- What the gloved hand holds to swing the lever of a clean-room bench tool; 150 a year.
- Datum: top face of the steel lever's end, a strip 20 mm wide and 6 mm thick.
- The strip has two countersunk 4.5 mm holes, 10 mm apart along its length. M4 screws reach 10.3 mm above the datum.
- The tool's deck has its top 18 mm above the datum, and its corner passes 36 mm from the grip's axis.
- Height limit: 43 mm above the datum.
- Loads: 15 N sideways in normal use, 30 N if the mechanism jams. The grip must not turn on the lever.
- The lever's charge has to drain slowly through the hand to the operator's wrist strap.
- Wiped with isopropanol and water.

Draining charge slowly rules out both bare metal and ordinary plastic, so the grip is static-dissipative polypropylene. Turned from rod, it needs no mould.

It is 20 mm across, as wide as the lever, and 36 mm high. Its top therefore stands 18 mm above the deck, where fingers can reach it. A 6 mm radius on the upper edge suits a glove and wipes clean.

Two screws stop it from turning, which one central screw would do only by friction. The M4 threads are blind, tapped 12 mm deep for a 10.3 mm reach, and leave 3 mm of plastic outside them. With 30 N at the very top, the grip tips over its lower edge: 30 × 36 / 9.5 = 114 N, or 57 N for each screw.

The part in FreeCAD (millimetres):

```python
"""Grip."""

import FreeCAD as App
import Part
from FreeCAD import Vector


class Thread:
    def __init__(self, d, pitch, tapped, drilled):
        self.d = d
        self.pitch = pitch
        self.tapped = tapped
        self.drilled = drilled


CHAMFER = 0.5
GRIP_D = 20
GRIP_H = 36
GRIP_EDGE = 6
GRIP_THREAD, GRIP_SCREW_SPACING = Thread(4, 0.7, 12, 14), 10  # two screws keep the grip from turning
GRIP_HOLES = [(-GRIP_SCREW_SPACING / 2, 0), (GRIP_SCREW_SPACING / 2, 0)]


def tapped_hole(thread, x, y):
    tapped = Part.makeCylinder(thread.d / 2, thread.tapped, Vector(x, y, 0))
    drilled = Part.makeCylinder((thread.d - thread.pitch) / 2, thread.drilled, Vector(x, y, 0))
    return tapped.fuse(drilled)


def rim(shape, end):
    """The outer edges of the lowest (0) or highest (-1) face."""
    return sorted(shape.Faces, key=lambda f: f.CenterOfMass.z)[end].OuterWire.Edges


grip = Part.makeCylinder(GRIP_D / 2, GRIP_H)
grip = grip.makeFillet(GRIP_EDGE, rim(grip, -1))
grip = grip.makeChamfer(CHAMFER, rim(grip, 0))
for x, y in GRIP_HOLES:
    grip = grip.cut(tapped_hole(GRIP_THREAD, x, y))

result = grip.removeSplitter()
Part.show(result)
```
